- A thin sheet-metal cover clips over a casting on three sprung pins. This part pushes the cover outward against those pins so that it cannot rattle.
- It sits in a shallow square seat in the casting, 9 mm wide with 2.5 mm corner radii.
- From the seat's floor to the inside of the cover is 1.0 mm.
- The cover is pushed on by hand against three of these at once, and comes off again for adjustment; the part must stay on the casting.
- Indoors. Six per fitting, 120,000 a year.

A soft spring is wanted in a 1 mm gap, one that a hand can overcome three at a time. Foam tape 1.5 mm thick does it: the closed cover squeezes it by a third, which leaves it pushing while taking up small errors in the sheet and the casting.

The pad is 8 mm square, so it drops into the 9 mm seat with 0.5 mm all round. Its corners are rounded to 2 mm. A self-adhesive back keeps it on the casting when the cover comes off. It is cut from the tape on a steel-rule die, with no other work.

CAD program (CadQuery, mm):

```python
"""Cover pad."""

import cadquery as cq

GASKET_R = 2
PAD_W = 8
PAD_T = 1.5

result = (
    cq.Workplane("XY")
    .rect(PAD_W, PAD_W)
    .extrude(PAD_T)
    .edges("|Z")
    .fillet(GASKET_R)
)
```
